Datum: x forward, y to port, z up from the ground, in mm.

- Removable upper half of the starboard stern arm and thruster duct of an underwater drone. It also closes an opening in the hull's side, x -153 to -95, z 70 to 90. The hull's skin stands about 67 off its middle line there; aft of x -108 it rounds about x -108, y 0.
- Lower half: the seam lies at z 70 as far out as y -69, falls to z 60 at y -90, then stays level. The duct's axis is at y -131, z 60, from x -202 to -129; its outside radius is 42.5 at mid-length.
- Thruster liner: 74 across at x -167, tapering 0.6° a side toward both ends, with a keyed collar 79.6 across at x -167 to -164.6. It must not slip under 30 N or turn under 0.2 N m.
- Screw places from below (x, y): -118, -73; -131, -73; -138, -83.5; -176.5, -170.6; -154.5, -170.6. At the first three the lower half has bosses with tops at z 65.4, 65.4 and 60.4, and in them sockets 6.5 across and 1 deep.
- Hull posts, 6.2 across, without shoulders, with chamfered ends at z 83: -104, -59.5; -126.5, -56.5; -144.5, -47.
- A 4 mm lead passes inside.
- 43 N on the duct; flooded, fresh or salt water.
- 3,000 a year.

The duct's middle lies about 40 mm behind the arm's root, so 43 N on it twists the arm by some 1,700 N mm. An open trough is soft in twist. The cowl therefore has to close the arm into a tube and hold on at both hull and seam.

It is injection moulded in PC-ABS with a 2.4 mm wall, and the parting follows the seam down to the duct. Three posts, 6.2 mm across, take thread-forming screws from below; their ends enter the lower half's bosses by 1 mm and locate the cowl. Three lugs reach inboard over the hull's posts, each with a 2.5 mm floor for a screw from above.

Two tapered ribs straddle the liner's collar. Their bores follow the liner's taper, 36.95 mm in radius aft and 36.92 mm fore, each 0.04 mm less than the liner there, and the two outboard screws draw them tight. A 3.7 mm key in the collar's slot takes the motor's torque.

The ribs' middles are 4.7 mm apart, which leaves 2.57 mm at the rim of a collar 2.4 mm thick, or 0.09 mm of play a side. With each rib 0.15 mm nearer, their taper would leave 2.28 mm, and the collar would wedge about 0.4 mm short of home. A bore of 36.96 mm for both would leave the fore rib a squeeze of less than 0.01 mm, since the liner tapers too.

The lower half needs the same ribs, or the collar wedges there. Its designer is asked for them: middles at x -168.15 and -163.45, 1.2 mm thick at the bore and 3 mm at a radius of 42.5 mm, with the same two bores and a key that reaches into both. Should shrinkage take up the squeeze, the collar still stops the liner within 0.2 mm.

CAD program (CadQuery, mm):

```python
"""Starboard cowl."""

import math
import cadquery as cq

SIDES = (1, -1)  # port, starboard
DRAFT = math.tan(math.radians(1))
LEAST_DRAFT = math.tan(math.radians(0.6))
WALL = 2.4
STRAIGHT = 108
HULL_R = 67
BELLY_Z = 36
SEAM_Z = 90
STERN_Y, STERN_Z, STERN_FORE, STERN_AFT = 131, 60, -129, -202
STERN_R, STERN_END_R, STERN_LIP = 42.5, 39.8, 1.3
ROOT_Z, KNEE_Y, FOOT_Y = 70, 69, 90  # the stern arm's seam falls from the knee to the duct's axis
NOTCH = (-153, -95)  # the cowl closes this notch in the hull's side
STERN_ARM = [(40, -144, -97, 70, 9), (50, -144, -96, 70, 9), (60, -145, -97, 70, 9), (69, -147, -103, 69, 9), (76, -150, -112, 66, 9.5),
             (83, -155, -123, 63, 10.5), (90, -161, -132, 60.5, 11.5), (97, -164, -135, 59, 12), (104, -165, -136, 58, 12)]  # y, aft, fore, z, above
COWL_SCREWS = [(-118, 73), (-131, 73), (-138, 83.5)]
ROOT_SCREWS = [(-104, 59.5), (-126.5, 56.5), (-144.5, 47)]
ROOT_SEAT = 82
ROOT_LUG = 5.1
STERN_MIDDLE = (STERN_AFT + STERN_FORE) / 2
DUCT_SCREWS = [(STERN_MIDDLE + s * 11, STERN_Y + 39.6) for s in SIDES]
DUCT_PILOT = 7
WELL_D, WELL_BOSS_D, WELL_FLOOR, BOSS_D, SPIGOT, SPIGOT_LEAD = 6.6, 9.4, 2.5, 6.2, 1, 0.5
CLOSE_PLAY = 0.15
BIG_TAPPER, SMALL_TAPPER, PILOT_DEPTH = (2.9, 2.55, 3.2), (2.2, 1.95, 2.5), 8.5  # thread, pilot, clearance
BASE_X = -163
STERN = dict(outside=37, foot=-42, top=STERN_FORE - BASE_X, belt=-4)
COLLAR_T = 2.4
KEY_W = 4
RIB_CRUSH = 0.04


def polar(radius, degrees):
    return radius * math.cos(math.radians(degrees)), radius * math.sin(math.radians(degrees))


def oval(plane, half_width, half_height, fullness=2.5):
    """A superellipse on a plane: 2 is an ellipse, more is fuller."""
    points = [[math.copysign(abs(c) ** (2 / fullness), c) * h for c, h in zip(polar(1, 90 + 22.5 * k), (half_width, half_height))] for k in range(16)]
    points = [(round(u, 6), round(v, 6)) for u, v in points]
    return cq.Workplane(plane).spline(points, periodic=True, parameters=list(range(17)), makeWire=True).val()


def round_ended(points):
    """A (radius, z) section carried along the hull's port side and round its stern."""
    section = cq.Workplane("YZ", origin=(-STRAIGHT, 0, 0)).polyline(points).close()
    side = section.extrude(2 * STRAIGHT)
    end = cq.Workplane("YZ", origin=(-STRAIGHT, 0, 0)).polyline(points).close().revolve(180, (0, 0, 0), (0, 1, 0))
    return side.union(end)


def slant(values, places, k):
    """How much further than a wall's thickness a row is set in where the skin slopes."""
    a, b = max(k - 1, 0), min(k + 1, len(places) - 1)
    return math.hypot(1, (values[b] - values[a]) / (places[b] - places[a]))


def arm_form(rows, inset):
    """Rows are (y, aft, fore, z of the widest line, z of the crown)."""
    ys, afts, fores, _, crowns = zip(*rows)
    sections = []
    for k, (y, aft, fore, z, crown) in enumerate(rows):
        aft, fore = aft + inset * slant(afts, ys, k), fore - inset * slant(fores, ys, k)
        plane = cq.Plane(((aft + fore) / 2, y, z), (1, 0, 0), (0, 1, 0))
        sections.append(oval(plane, (fore - aft) / 2, crown - z - inset * slant(crowns, ys, k)))
    return cq.Workplane(obj=cq.Solid.makeLoft(sections))


def lying(spots, y, z, lip=0):
    """A barrel along X through three (x, radius) spots, whose ends may be chamfered; its seam lies in the half that is cut away."""
    section = cq.Sketch().arc(*spots).segment((spots[2][0], 0)).segment((spots[0][0], 0)).close().assemble()
    if lip:
        section = section.vertices(">Y").chamfer(lip).reset()
    return cq.Workplane(cq.Plane((0, y, z), (1, 0, 0), (0, 1, 0))).placeSketch(section).revolve(360, (0, 0, 0), (1, 0, 0))


def stern_form(inset):
    """The port stern arm with its duct; when inset, the duct is open at both ends."""
    arm = arm_form([(y, aft, fore, z, z + above) for y, aft, fore, z, above in STERN_ARM], inset)
    ends = STERN_END_R - inset * 1.25
    past = 0.5 if inset else 0
    duct = lying([(STERN_AFT - past, ends), (STERN_MIDDLE, STERN_R - inset), (STERN_FORE + past, ends)], STERN_Y, STERN_Z, 0 if inset else STERN_LIP)
    return arm.union(duct)


def seam_z(y):
    return ROOT_Z - (ROOT_Z - STERN_Z) * min(max((abs(y) - KNEE_Y) / (FOOT_Y - KNEE_Y), 0), 1)


def under_stern_seam(reach=300):
    line = [(y, seam_z(y)) for y in (0, KNEE_Y, FOOT_Y, reach)]
    return cq.Workplane("YZ").polyline([*line, (reach, -reach), (0, -reach)]).close().extrude(-reach)


def notch_form(inset, draft):
    """The port notch, from under its floor to above the seam."""
    spots = [(x + s * (inset - (z - ROOT_Z) * draft), z) for x, s, zs in zip(NOTCH, SIDES, ((SEAM_Z + 2, ROOT_Z - 2), (ROOT_Z - 2, SEAM_Z + 2))) for z in zs]
    return cq.Workplane("XZ", origin=(0, 30, 0)).polyline(spots).close().extrude(-(KNEE_Y - 30))


def turned(points):
    """A (radius, z) profile turned about Z."""
    return cq.Workplane("XZ").polyline(points).close().revolve(360, (0, 0, 0), (0, 1, 0))


def pin(d, start, end, draft=0.0):
    """A round post along Z, d across at start, that grows by draft toward end."""
    far = d / 2 + abs(end - start) * draft
    return turned([(0, start), (d / 2, start), (far, end), (0, end)])


def pilot(tapper, start, end):
    """The cored hole for a thread-forming screw, with its mouth at start."""
    return pin(tapper[1], start, end, -DRAFT * 0.75)


def in_stern_duct(body):
    """A body made along Z, laid in the port stern duct."""
    seat = cq.Location(cq.Plane((BASE_X, STERN_Y, STERN_Z), (0, -1, 0), (1, 0, 0)))
    return cq.Workplane(obj=body.val().moved(seat))


def cowl_seat_z(y):
    return round(seam_z(abs(y) + WELL_BOSS_D / 2) - 0.5, 1)


def spigot(z):
    """The end of a post, which enters the lower boss."""
    return turned([(0, z - SPIGOT), (BOSS_D / 2 - SPIGOT_LEAD, z - SPIGOT), (BOSS_D / 2 - 0.02, z - SPIGOT + SPIGOT_LEAD), (BOSS_D / 2, z), (0, z)])


def screw_post(z, top):
    """A post in the cowl."""
    return spigot(z).union(pin(BOSS_D, z, top, LEAST_DRAFT)).cut(pilot(BIG_TAPPER, z - SPIGOT, z + PILOT_DEPTH))


def outward(x, y):
    """A place near the hull's side, whose +X points at it."""
    return cq.Location((x, y, 0), (0, 0, 1), math.degrees(math.atan2(y, math.copysign(max(abs(x) - STRAIGHT, 0), x))))


def root_block(d, reach, start, end, taper):
    """Round toward the hull's middle, and square toward its side."""
    sections = []
    for z, grown in ((start, 0), (end, -abs(end - start) * math.tan(math.radians(taper)))):
        r, x = d / 2 + grown, reach + grown
        sections.append(
            cq.Workplane("XY", origin=(0, 0, z))
            .moveTo(0, r)
            .threePointArc((-r, 0), (0, -r))
            .lineTo(x, -r)
            .lineTo(x, r)
            .close()
            .val()
        )
    return cq.Workplane(obj=cq.Solid.makeLoft(sections, True))


def root_lug():
    """A floor with a rim all round, on the cowl's wall; a post's spigot enters it from below."""
    floor = ROOT_SEAT + SPIGOT + WELL_FLOOR
    return (
        root_block(WELL_BOSS_D, ROOT_LUG + 1, ROOT_SEAT, SEAM_Z - 0.5, 0.6)
        .cut(root_block(WELL_D - 0.4, ROOT_LUG - 0.4, floor, SEAM_Z, -0.6))
        .cut(pin(BOSS_D + 2 * CLOSE_PLAY, ROOT_SEAT, ROOT_SEAT + SPIGOT))
        .cut(pin(BIG_TAPPER[2], ROOT_SEAT, floor))
    )


def under_lug():
    return root_block(WELL_BOSS_D, ROOT_LUG, ROOT_SEAT, ROOT_Z - 2, -0.6)


def duct_bosses(d):
    """The port duct's screw bosses, which fill the gap round the liner."""
    boss = pin(d, STERN_Z - 1, STERN_Z + 25, LEAST_DRAFT)
    (x1, y1), (x2, y2) = DUCT_SCREWS
    bosses = boss.translate((x1, y1, 0)).union(boss.translate((x2, y2, 0)))
    return bosses.cut(in_stern_duct(pin(2 * STERN["outside"] + 0.2, STERN["foot"], STERN["top"])))


def liner_seat():
    """Two ribs and a key in the port stern duct, round the liner's collar; the duct's screws draw the ribs tight on the liner."""
    start, stop = STERN["belt"] - 0.25, STERN["belt"] + COLLAR_T + 0.25  # the ribs' taper leaves 0.09 of this at the collar's rim
    inner = STERN["outside"] - RIB_CRUSH
    ribs = [(inner - abs(z - STERN["belt"]) * LEAST_DRAFT, z) for z in (start - 0.9, stop + 0.9)]  # the bores follow the liner's taper
    first, second = [turned([(bore, z - 0.6), (STERN_R, z - 1.5), (STERN_R, z + 1.5), (bore, z + 0.6)]) for bore, z in ribs]
    key = cq.Workplane("XY").box(KEY_W - 0.3, 4, COLLAR_T + 1.3)  # reaches into both ribs
    seat = (
        first.union(second)
        .intersect(cq.Workplane("XY").box(200, 200, 200).translate((22 - 100, 0, 0)))
        .union(key.translate((0, -(inner + 2.2), (start + stop) / 2)))
    )
    return in_stern_duct(seat)


def make_port_cowl():
    seats = [(x, y, cowl_seat_z(y)) for x, y in COWL_SCREWS]

    room = stern_form(WALL)
    for x, y, z in seats:
        room = room.cut(screw_post(z, SEAM_Z + 15).translate((x, y, 0)))
    room = room.cut(liner_seat()).cut(duct_bosses(5))

    cowl = (
        round_ended([(0, ROOT_Z - 1), (HULL_R - 0.1, ROOT_Z - 1), (HULL_R - 0.4, SEAM_Z), (0, SEAM_Z)])
        .intersect(notch_form(0.1, -LEAST_DRAFT))
        .union(stern_form(0))
        .cut(round_ended([(0, BELLY_Z), (HULL_R - WALL - 0.7, BELLY_Z), (HULL_R - WALL, SEAM_Z + 1), (0, SEAM_Z + 1)]))
        .cut(under_stern_seam())
        .cut(room)
    )
    for x, y, z in seats:
        cowl = cowl.union(screw_post(z, seam_z(y - BOSS_D / 2) + 0.5).translate((x, y, 0)))
    for x, y in DUCT_SCREWS:
        cowl = cowl.cut(pilot(SMALL_TAPPER, STERN_Z, STERN_Z + DUCT_PILOT).translate((x, y, 0)))

    places = [outward(x, y) for x, y in ROOT_SCREWS]
    for place in places:
        cowl = cowl.union(cq.Workplane(obj=root_lug().val().moved(place)))
    for place in places:
        cowl = cowl.cut(cq.Workplane(obj=under_lug().val().moved(place)))
    return cowl


result = make_port_cowl().mirror("XZ")
```
